- Carries the rubber buffer that ends the travel of a foam cutter's lifting frame. There is one at the top and one at the bottom of each column.
- It stands on the column's flat front face, which is the datum.
- Buffer: 40 in diameter, 20 high, with an M8 stud 23 long. Its axis is vertical, 27 before the face.
- Room beside the axis: a belt runs past 48 to one side, and a carriage passes 32 to the other.
- Room in front: the moving frame's back passes 55 before the face.
- Worst load, at the bottom: half of the drive's 9.4 kN peak plus 1.6 kN of weight, together 6.3 kN along the buffer's axis.
- 160 a year.

The buffer's force acts 27 mm out from the column, so the part is a short cantilever loaded with 6300 x 27 = 170 N m. A plain plate welded on edge to the face does this. It is laser-cut from S235.

The plate is 56 mm wide, which keeps 20 mm from the belt and 4 mm from the carriage. It projects 50 mm, 5 mm short of the moving frame.

At 12 mm thick the stress at the weld is 170,000 / (56 x 12² / 6) = 126 MPa, about half of the yield strength. An 8 mm plate would reach 285 MPa, above the yield strength. A much thicker plate would use up the stud: 12 mm plus a 9.2 mm lock nut already takes 21 of its 23 mm.

One 9 mm hole takes the stud. It is the only hole, so the same plate serves top and bottom, left and right.

The model, in build123d:

```python
"""Lift stop.

The origin is the middle of the plate's underside. The edge at y = 25 is welded to the column's face, and STOP_Y counts from that face.
"""

from build123d import *

CLEAR = {3: 3.4, 4: 4.5, 5: 5.5, 6: 6.6, 8: 9, 10: 11, 12: 13.5, 14: 15.5}
STOP = (56, 50, 12)
STOP_Y = -27


def pierce(points, d):
    with Locations(*points):
        Circle(d / 2, mode=Mode.SUBTRACT)


def plate(size, *holes):
    """A rectangular plate; each set of holes is its points and diameter."""
    with BuildPart() as part:
        with BuildSketch():
            Rectangle(*size[:2])
            for points, d in holes:
                pierce(points, d)
        extrude(amount=size[2])
    return part.part


result = plate(STOP, ([(0, STOP_Y + STOP[1] / 2)], CLEAR[8]))
```
